- Journal for one leg of a folding carrying handle. The leg must stay free with the pivot screw fully tight.
- Datum: the recess wall it sits against, which is aluminium, 9 mm thick, with an M3 thread square to it.
- Leg: 10 mm wide, from 1 to 11 mm off the wall, with a 4.4 mm eye.
- Screw: M3 × 20 button head, 5.7 mm across, tightened to 0.7 N m. Its tip may not come out behind the wall.
- Room round the axis: 3.1 mm to the plate's top face, 3.4 mm to the recess floor. The recess rim has a 0.5 mm chamfer at the top face.
- Sideways push on the handle must not reach the screw head, or the leg could turn the screw.
- Load at mid-leg, 6 mm off the wall: 75 N in lifting, 280 N if the handle is pushed while tipped over.
- Washed often, damp.
- 1,600 a year.

The screw clamps this bush, not the leg. It is 11.4 mm long, so the head stays 0.4 mm clear of the leg and the screw tip stops 0.4 mm inside the wall.

A 6 mm flange, 0.8 mm thick, fits under the top face. It leaves the leg only 0.2 mm of side play, so the leg meets the flange before the opposite leg meets its screw head. It also spreads the clamp force, about 1,170 N, over 17.8 mm² of aluminium at 66 MPa; the rim's chamfer takes 0.8 mm² off the seat. The 280 N push would lift one edge of this seat, so that case must be tested.

The journal is 4.3 mm with a 3.1 mm bore. Clamping stresses it to 1,170 / 7.0 = 167 MPa. The 280 N push, 5.2 mm from the flange's face, adds 280 × 5.2 / 5.7 = 255 MPa. Annealed 303 stainless yields at about 240 MPa, so I turn it from 17-4PH, age it and passivate it.

The fillet under an M3 button head may be up to 3.6 mm across, so it could ride on the edge of a sharp 3.1 mm bore and keep the head from seating flat. A 0.25 mm × 45° chamfer therefore opens the bore to 3.6 mm at the head end. This leaves 4.3 mm² under the head, at 270 MPa, which aged 17-4PH bears.

The model, in OpenSCAD:

```openscad
// Pivot bush. z = 0 is the flange's seat.

$fn = 96;

RECESS_W = 116;
HANDLE_W = 114;
HANDLE_BAR = 10;
BUSH_D = 4.3;
BUSH_BORE = 3.1;
FLANGE_D = 6;
FLANGE_T = 0.8;
BUSH_CHAMFER = 0.2;  // the chamfer clears the mouth of the thread
HEAD_CHAMFER = 0.25;  // clears the fillet under the screw's head
HEAD_PLAY = 0.4;  // the flanges take the legs' side thrust, so that no leg turns a screw
BUSH_L = (RECESS_W - HANDLE_W) / 2 + HANDLE_BAR + HEAD_PLAY;

module bush() {
    rotate_extrude()
        polygon([
            [BUSH_BORE / 2 + BUSH_CHAMFER, 0],
            [FLANGE_D / 2, 0],
            [FLANGE_D / 2, FLANGE_T],
            [BUSH_D / 2, FLANGE_T],
            [BUSH_D / 2, BUSH_L],
            [BUSH_BORE / 2 + HEAD_CHAMFER, BUSH_L],
            [BUSH_BORE / 2, BUSH_L - HEAD_CHAMFER],
            [BUSH_BORE / 2, BUSH_CHAMFER]
        ]);
}

bush();
```
